- Closes the top of a rack battery frame over its module bays, and ties the side walls together.
- Positions in mm: x from the middle, y back from the rack ears' front face, z up from the frame's underside. The rack's 3U ends at z 131.7.
- Side walls: inner faces at x = ±216.3, upper edges at z 129.
- Ears: their legs stand inside the side walls from y 0 to 28, up to z 128.6.
- Upper modules: tops at z 128.0, and they need 0.8 of free height to slide.
- A keeper for the upper left module's latch hangs from the cover at x -7, y 0.3 to 9.5. A hand may pull on it with 100 N.
- A divider stands along the middle of the frame. Its top flange lies against the cover's underside from x -13.5 to 0 and y 30 to 554, and is riveted to it at x -8.5, y 36, 44, 108, 198, 288, 378 and 468. The upper left module has a rebate that clears this flange and the keeper.
- The bulkhead's top flange runs from y 558 to 585. A removable rear cover shares it and must open without disturbing this one.
- 2,000 a year. Our tumbler takes parts up to 300 mm.

A base with two free walls would spread, so this cover is a shallow U whose flanges are riveted inside them, six rivets a side at 100 mm. Galvanised sheet of 1.2 mm needs no paint, and rivets spare the zinc that welding would burn off. It is turret-punched and bent without dies. At 572 x 433 mm it won't go into the tumbler, so the flat is brushed.

The top lies at z 130 and the underside at 128.8, which gives the modules their 0.8 mm. All holes are countersunk, so that no rivet head stands out.

The flanges are 13.5 mm deep and begin at y 30, behind the ears' legs, with a relief cut at each bend. In front of that the sheet runs on flat to y 0, because the keeper needs metal above it.

The rear edge stops at y 572, part-way over the bulkhead's flange. The rest of that flange is left for the removable cover.

The model, in OpenSCAD:

```openscad
// Top cover.

$fn = 96;

SIDES = [1, -1];
WIDTH = 435;
HEIGHT = 130;
SHEET = 1.2;
BEND = 2 * SHEET; // outside radius
OUT_X = WIDTH / 2;
IN_X = OUT_X - SHEET;
CEILING_Z = HEIGHT - SHEET;
// a flange's edge and its fasteners, from the outside of the bend
FLANGE = 13.5;
FLANGE_FIX = 8.5;
COVER_EDGE_Z = HEIGHT - FLANGE;
COVER_FIX_Z = HEIGHT - FLANGE_FIX;
COVER_FLANGE_Y = 30;
RELIEF_W = 1.5;
SEAM_Y = 572;
KEEPER_W = 11.6;
KEEPER_Y = [0.3, 9.5];
MODULE_L = 557;
BULKHEAD_Y = MODULE_L + SHEET;
SINK_D = 4.7;
RIVET_HOLE_D = 3.1;
SPINE_RIVET_YS = [36, 44, for (k = [0:4]) 108 + 90 * k];
COVER_RIVET_YS = [for (k = [0:5]) 35 + 100 * k];
BULKHEAD_RIVET_XS = [-132, 0, 132];
BULKHEAD_RIVET_Y = BULKHEAD_Y + FLANGE_FIX;
eps = 0.01;

function middle(pair) = (pair[0] + pair[1]) / 2;

// Places in the top face, [x, y]
HEAD_RIVETS = [for (y = SPINE_RIVET_YS) [-FLANGE_FIX, y]];
BULKHEAD_HEAD_RIVETS = [for (x = BULKHEAD_RIVET_XS) [x, BULKHEAD_RIVET_Y]];
KEEPER_RIVET = [-(SHEET + KEEPER_W / 2), middle(KEEPER_Y)];

// A countersunk hole through the sheet, its head at z = 0 and facing +z.
module rivet_hole() {
    sink = (SINK_D - RIVET_HOLE_D) / 2;
    translate([0, 0, -SHEET - eps])
        cylinder(d = RIVET_HOLE_D, h = SHEET + 2 * eps);
    translate([0, 0, -sink])
        cylinder(d1 = RIVET_HOLE_D, d2 = SINK_D + 2 * eps, h = sink + eps);
}

// A profile with its two upper corners rounded.
module arch(half_w, bottom, top, r) {
    hull() {
        for (s = SIDES)
            translate([s * (half_w - r), top - r])
                circle(r);
        translate([-half_w, bottom])
            square([2 * half_w, 1]);
    }
}

module cover_section() {
    difference() {
        arch(IN_X, COVER_EDGE_Z, HEIGHT, BEND);
        arch(IN_X - SHEET, COVER_EDGE_Z - 1, CEILING_Z, BEND - SHEET);
    }
}

// The flat front edge, with the bend reliefs behind it.
module front_edge() {
    difference() {
        translate([-IN_X, 0, CEILING_Z])
            cube([2 * IN_X, COVER_FLANGE_Y + eps, SHEET]);
        for (s = SIDES)
            translate([s * IN_X - BEND - 1, COVER_FLANGE_Y - RELIEF_W, CEILING_Z - 1])
                cube([2 * BEND + 2, RELIEF_W + 1, SHEET + 2]);
    }
}

module cover() {
    difference() {
        union() {
            translate([0, SEAM_Y, 0])
                rotate([90, 0, 0])
                    linear_extrude(SEAM_Y - COVER_FLANGE_Y)
                        cover_section();
            front_edge();
        }
        for (p = concat(HEAD_RIVETS, BULKHEAD_HEAD_RIVETS, [KEEPER_RIVET]))
            translate([p[0], p[1], HEIGHT])
                rivet_hole();
        // flange rivets, countersunk from the inside
        for (s = SIDES, y = COVER_RIVET_YS)
            translate([s * (IN_X - SHEET), y, COVER_FIX_Z])
                rotate([0, -90 * s, 0])
                    rivet_hole();
    }
}

cover();
```
